In a rebound hardness tester, a 6.95 mm impact body carrying a magnet flies dry through this tube at about 2 m/s, with some 0.05 mm of play, and a coil round the tube reads its speed. Measured from the contact face, interchangeable M9 x 0.5 support rings screw on in front of x = 6 mm, with their inner lip at 1.5; a nose sleeve with the same thread fills x = 6 to 10, followed by a coil bobbin of 10.1 mm least bore; a loading tube of 10.2 mm bore slides over the rear; and an M8 x 0.5 bush enters 4.5 mm deep, its flange seating at x = 83.7. The ring can bring 2 N·m, scale gets in and is brushed out from the front, and 3,000 tubes are needed yearly.

304 stainless is chosen because a magnetic steel would disturb the magnet's signal, and because the bare bore must not rust. The tube is turned, then ground outside and honed inside.

The 7 mm bore gives the body its 0.05 mm of play. Behind it the bush thread is larger, with a 7.5 mm core, so the bore is open from end to end for the hone. A 0.2 mm chamfer at the mouth leads the body back in after cleaning.

Outside, 10 mm leaves 0.2 mm for the loading tube and a 1.5 mm wall. One M9 x 0.5 thread serves both sleeve and ring. It ends in a relief, so the shoulder at x = 10 seats squarely on the sleeve.

That relief is the thinnest loaded section, 8.3 mm over 7. If all 2 N·m passed through it, the shear would be 16 x 2000 x 8.3 / (π x (8.3⁴ - 7⁴)) = 36 MPa. Tightening the ring against the sleeve also stretches the relief: with the usual factor of 0.2, 2 N·m pulls with 2000 / (0.2 x 9) = 1,110 N, or 71 MPa over its 15.6 mm². Together they come to √(71² + 3 x 36²) = 95 MPa, under half of the 205 MPa at which annealed 304 yields. The tube is 82.1 mm long and stops 0.1 mm short of the ring's lip.

The model, in build123d:

```python
"""Guide tube, built along Z from its front end: z = 0 lies at x = 1.6 from the contact face, and z runs rearward."""

from build123d import *

SLOT_X = 62
NOSE_X = 6
RING_LIP = 1.5
NOSE_WALL = 4
BOBBIN_X = NOSE_X + NOSE_WALL
SLIDER_X = 89.5
STROKE = SLIDER_X - SLOT_X
PITCH, RELIEF_W, RELIEF_UNDER, EDGE = 0.5, 0.9, 0.7, 0.3  # all fine threads, their reliefs, broken edges
RING_THREAD, BUSH_THREAD = 9, 8  # ISO fine threads: M9 x 0.5 for nose and support ring, M8 x 0.5 for the bush
BORE = 7
BODY_L = 18.5
ANCHOR_FLANGE_L = 1
ANCHOR_NECK_L = 3.5
COLLET_L = 27.5
HOOK_Z = 1
SCREWED_IN = 4.5
TAPPED = SCREWED_IN + 2 * PITCH
SPIGOT_L = 1.5
OVERTRAVEL = 0.8
COCKED = STROKE - OVERTRAVEL
BODY_X = RING_LIP + COCKED  # the body stands cocked
ANCHOR_X = BODY_X + BODY_L
COLLET_X = ANCHOR_X + ANCHOR_FLANGE_L + ANCHOR_NECK_L - HOOK_Z
BUSH_X = COLLET_X + COLLET_L + SPIGOT_L
TUBE_X, TUBE_D, TUBE_TIP_L, TUBE_MOUTH_D = RING_LIP + 0.1, 10, 1.6, 7.4
TUBE_SHOULDER_Z, TUBE_L = BOBBIN_X - TUBE_X, BUSH_X + SCREWED_IN - TUBE_X
CUT = Mode.SUBTRACT


def rod(d, z0, z1, mode=Mode.ADD):
    with Locations((0, 0, (z0 + z1) / 2)):
        Cylinder(d / 2, z1 - z0, mode=mode)


def cone(d0, d1, z0, z1, mode=Mode.ADD):
    with Locations((0, 0, (z0 + z1) / 2)):
        Cone(d0 / 2, d1 / 2, z1 - z0, mode=mode)


def rim(builder, d, z):
    """The circular edge of that diameter at that height."""
    return [e for e in builder.edges().filter_by(GeomType.CIRCLE) if abs(2 * e.radius - d) + abs(e.arc_center.Z - z) < 1e-4]


with BuildPart() as tube:
    rod(RING_THREAD - RELIEF_UNDER, 0, TUBE_SHOULDER_Z)
    cone(RING_THREAD - RELIEF_UNDER, RING_THREAD, TUBE_TIP_L, TUBE_TIP_L + EDGE)
    rod(RING_THREAD, TUBE_TIP_L + EDGE, TUBE_SHOULDER_Z - RELIEF_W)
    rod(TUBE_D, TUBE_SHOULDER_Z, TUBE_L)
    rod(BORE, 0, TUBE_L, CUT)
    chamfer(rim(tube, BORE, 0), (TUBE_MOUTH_D - BORE) / 2)
    rod(BUSH_THREAD - PITCH, TUBE_L - TAPPED - 2 * PITCH, TUBE_L, CUT)
    rod(BUSH_THREAD, TUBE_L - TAPPED, TUBE_L, CUT)

result = tube.part
```
